This part fixes one arm of a quadcopter into its hub, between two thin flat plates, and has to make the plates work together in bending.

Take the origin on the arm's axis, x outward along the arm, z up.
- Arm: carbon tube, 33 mm outside, 30 bore, starting at x = -10. It has a 3.1 mm hole underneath at x = 0, which must set its angle and its reach.
- Plates: inner faces at z = ±25. Each has 3.4 mm holes at x = 0 and 63, y = ±12.
- Access: a key reaches in only from below, through 3.4 mm holes in the lower plate at x = 0 and 63, y = 24.

The rotor pulls up with 88 N at x = 513. The tube must be replaceable and must not be crushed or glued. Volume is 80 a year, for outdoor use.

The rotor's 88 N at 513 mm has to be held over the 63 mm between the screw rows. That puts 88 x 513 / 63 = 717 N on the outer support and 629 N on the inner one.

I use two split rings, each 8 mm wide, at x = 0 and 63. They are bored 33.05 mm and closed by M3 screws at y = 24, over a 1 mm slit. The plates' M3 screws enter threads 8 mm deep in the rings, above and below.

Two separate rings would let the plates slide past each other. A 2 mm web over the full 50 mm height joins them and makes an I-beam, with the plates as its flanges: 629 N on 100 mm² is about 6 MPa in shear.

A 2.98 mm hole under the inner ring holds a pressed 3 mm dowel, which enters the tube and sets it. Milling from solid 6061 keeps both bores in line and needs no tool at 80 a year.

The part in CadQuery (millimetres):

```python
"""Root clamp."""

import cadquery as cq

M3_CLEAR = 3.4
LEAD_IN = 0.5
HUB_GAP = 50
CLAMP_RADII, CLAMP_T, CLAMP_WEB = (87, 150), 8, 2  # the two rings of a root clamp, and the web that joins them
CLAMP_BACK, CLAMP_FRONT, CLAMP_REACH, CLAMP_EAR = 19, 17.5, 27.5, 7  # from the tube's axis
CLAMP_PINCH, CLAMP_BOLT, CLAMP_THREAD = 24, 12, 8
DOWEL_HOLE = 2.98
SOCKET_D = 33.05
SLIT_W = 1
CLAMP_SPAN = CLAMP_RADII[1] - CLAMP_RADII[0]

profile = cq.Workplane("YZ", origin=(-CLAMP_T / 2, 0, 0))
length = CLAMP_SPAN + CLAMP_T
block = (
    profile.center((CLAMP_FRONT - CLAMP_BACK) / 2, 0)
    .rect(CLAMP_BACK + CLAMP_FRONT, HUB_GAP)
    .extrude(length)
)
ear = profile.center(CLAMP_REACH / 2, 0).rect(CLAMP_REACH, 2 * CLAMP_EAR).extrude(length, combine=False)
slit = profile.center(CLAMP_REACH / 2, 0).rect(CLAMP_REACH, SLIT_W).extrude(length, combine=False)

clamp = (
    block.union(ear)
    .cut(slit)
    .copyWorkplane(cq.Workplane("YZ", origin=(CLAMP_SPAN + CLAMP_T / 2, 0, 0)))
    .pushPoints([(0, 0)])
    .cskHole(SOCKET_D, SOCKET_D + 2 * LEAD_IN, 90)
)
clamp = clamp.cut(
    cq.Workplane("XY", origin=(CLAMP_SPAN / 2, CLAMP_WEB - CLAMP_BACK, 0)).box(
        CLAMP_SPAN - CLAMP_T, HUB_GAP, HUB_GAP, centered=(True, False, True)
    )
)

pinch = cq.Workplane("XY").pushPoints([(0, CLAMP_PINCH), (CLAMP_SPAN, CLAMP_PINCH)])
clamp = clamp.cut(pinch.circle(M3_CLEAR / 2).extrude(-CLAMP_EAR, combine=False))
clamp = clamp.cut(pinch.circle(3 / 2).extrude(CLAMP_EAR, combine=False))  # M3

for side in (-1, 1):
    clamp = clamp.cut(
        cq.Workplane("XY", origin=(CLAMP_SPAN / 2, 0, side * HUB_GAP / 2))
        .rarray(CLAMP_SPAN, 2 * CLAMP_BOLT, 2, 2)
        .circle(3 / 2)  # M3
        .extrude(-side * CLAMP_THREAD)
    )

clamp = clamp.cut(cq.Workplane("XY").circle(DOWEL_HOLE / 2).extrude(-HUB_GAP))

result = clamp
```
